An outdoor folding armchair needs 40,000 of these uprights a year, each serving as both rear leg and back post, from the floor to 870 mm. Heights from the floor: a 10 mm axle passes through front to back at 45 mm and a 6 mm rivet at 370 mm; an armrest meets the front face between 588 and 612 mm; a sling back hangs on the post from 612 to 863 mm and is held by an ST4.2 tapping screw in the rear face at 637 mm. Plugs 7 mm high close both ends, each snapping into a 6 mm hole in the rear face 12 mm from the tube's end, and in the static test the back pulls the post 370 N inwards and 205 N rearwards at 737 mm, and the floor pushes the foot forwards with 100 N.

One straight tube from foot to top needs no bend and no joint. It is sawn 856 mm long, which leaves 7 mm at each end for the plugs. The section is 35 x 18 x 2 mm, with the 35 mm side across the chair, where the bending is larger.

The inward pull bends the post most at the rivet: 370 N × 367 mm = 136 Nm, or 85 MPa. The rivet hole lies on the neutral axis for this bending. Just under the arm, the inward pull and the foot's 100 N × 588 mm give about 90 MPa. The arm is welded on, so I choose 6061-T6, which keeps 115 MPa there.

The axle and rivet holes, 10.4 and 6.4 mm, go through both walls and leave room for powder coat. The plug holes and the 3.3 mm screw pilot pierce the rear wall only, so everything is drilled from one side in a jig.

The part in CadQuery (millimetres):

```python
"""Rear leg."""

import cadquery as cq

HEIGHT = 870
LEG_W, LEG_D, LEG_R = 35, 18, 2.5
WALL = 2  # of legs and arms
ARM_TOP = 612
AXLE_Z = 45
LINK_Z = 370
RIVET_HOLE = 6.4
AXLE_HOLE = 10.4
PLUG_H = 7
BARB_HOLE, BARB_AT = 6, 12  # its hole in the rear face, from the tube's end
BACK_SCREW_AT = 25
BACK_PILOT = 3.3


def rounded_bar(w, d, r, length):
    return cq.Workplane("XY").rect(w, d).extrude(length).edges("|Z").fillet(r)


def box_section(w, d, r, wall, length):
    inner = rounded_bar(w - 2 * wall, d - 2 * wall, r - wall, length)
    return rounded_bar(w, d, r, length).cut(inner)


leg = box_section(LEG_W, LEG_D, LEG_R, WALL, HEIGHT - 2 * PLUG_H).translate((0, 0, PLUG_H))

for z, d in (AXLE_Z, AXLE_HOLE), (LINK_Z, RIVET_HOLE):
    leg = leg.cut(cq.Workplane("XZ").center(0, z).circle(d / 2).extrude(LEG_D, both=True))

barb_holes = (
    cq.Workplane("XZ")
    .pushPoints([(0, PLUG_H + BARB_AT), (0, HEIGHT - PLUG_H - BARB_AT)])
    .circle(BARB_HOLE / 2)
    .extrude(-LEG_D)
)
back_pilot = (
    cq.Workplane("XZ")
    .center(0, ARM_TOP + BACK_SCREW_AT)
    .circle(BACK_PILOT / 2)
    .extrude(-LEG_D)
)

result = leg.cut(barb_holes).cut(back_pilot)
```
